Six motor leads, in two sleeves 5.2 mm across and 14 apart, rise from a winding that may reach 155 °C and pass into the terminal box through a window in the motor's round wall. The wall lies between radius 60 and 64; the window is 26 mm across the motor and 9 along it, has 3° of draft narrowing inward, and has a bored edge underneath. This part must keep the sleeves off that edge and hold them, so that handling in the box does not bend the leads at their splices. It goes in from above after the leads, whose 8 mm ring lugs are already crimped on; the winding starts at radius 54, and 20,000 a year are needed.

The heat rules out common rubbers, so this is moulded in silicone. It is soft enough to snap into the window without a fastener.

The body fills the window. A flange of 31 × 10 mm, 2 thick, rests on the wall above and follows its curve. At each end a barb springs out under the wall, about 1 mm past the window's edge, and is sloped below to go in easily. The barbs end at radius 58, clear of the winding.

Two 5 mm bores grip the 5.2 sleeves. The lugs could never pass such a bore, so each has a 1 mm slit to one side, through which the sleeve is pushed in sideways. Once the grommet is in place, the slits stay about 1 mm wide, and the window keeps them from opening further. Between each bore and the window's edge there are 1.7 to 2 mm of rubber.

CAD program (OpenSCAD, mm):

```openscad
// Lead grommet. Lines the lead window and grips both bundles. They go in sideways through its slits, which the window then keeps from opening.

$fn = 96;
eps = 0.01;

BARREL_R = 64;
BOX_TOP = 89.5;
STATOR_D = 120;
LEAD_Y = 7;
LEAD_WINDOW = [26, 9];  // their lugs pass it before the grommet goes in
GROMMET_FLANGE = [31, 10];
GROMMET_T = 2;
GROMMET_BARB = 0.8;
GROMMET_BORE = 5;  // each bore grips a sleeve of 5.2
GROMMET_SLIT = 1;
CORNER_R = 3;
ROUND_FN = 360;  // for the barrel's large radii

module ring(bore, outside, length, z = 0) {
    translate([0, 0, z])
        difference() {
            cylinder(d = outside, h = length, $fn = ROUND_FN);
            translate([0, 0, -eps])
                cylinder(d = bore, h = length + 2 * eps, $fn = ROUND_FN);
        }
}

// An XZ profile, extruded from the axis out to y = length.
module outward(length) {
    translate([0, length, 0])
        rotate([90, 0, 0])
            linear_extrude(length)
                children();
}

// The way for the winding's leads through the box's floor.
module lead_window() {
    depth = 10;
    taper = 3;
    translate([0, BARREL_R + 1, 0])
        rotate([90, 0, 0])
            hull()
                for (x = [-1, 1], y = [-1, 1])
                    translate([x * (LEAD_WINDOW[0] / 2 - CORNER_R), y * (LEAD_WINDOW[1] / 2 - CORNER_R), 0])
                        cylinder(r1 = CORNER_R, r2 = CORNER_R - depth * tan(taper), h = depth);
}

module flange() {
    difference() {
        outward(BOX_TOP)
            offset(r = CORNER_R)
                square([GROMMET_FLANGE[0] - 2 * CORNER_R, GROMMET_FLANGE[1] - 2 * CORNER_R], center = true);
        cylinder(r = BARREL_R, h = 20, center = true, $fn = ROUND_FN);
    }
}

// a barb at each end springs out under the barrel
module barbs() {
    height = 4;
    top = STATOR_D / 2 - 1.5;
    wide = LEAD_WINDOW[0] / 2 + GROMMET_BARB;
    narrow = wide - height / tan(60);
    linear_extrude(4, center = true)
        intersection() {
            polygon([[-narrow, top - height], [narrow, top - height], [wide, top], [-wide, top]]);
            circle(d = STATOR_D, $fn = ROUND_FN);
        }
}

module bores() {
    outward(BOX_TOP)
        for (x = [-LEAD_Y, LEAD_Y])
            translate([x, 0]) {
                circle(d = GROMMET_BORE);
                translate([-GROMMET_SLIT / 2, -GROMMET_FLANGE[1]])
                    square([GROMMET_SLIT, GROMMET_FLANGE[1]]);
            }
}

module grommet() {
    difference() {
        intersection() {
            union() {
                flange();
                lead_window();
                barbs();
            }
            ring(STATOR_D - 2 * GROMMET_T, 2 * (BARREL_R + GROMMET_T), 20, -10);
        }
        bores();
    }
}

grommet();
```
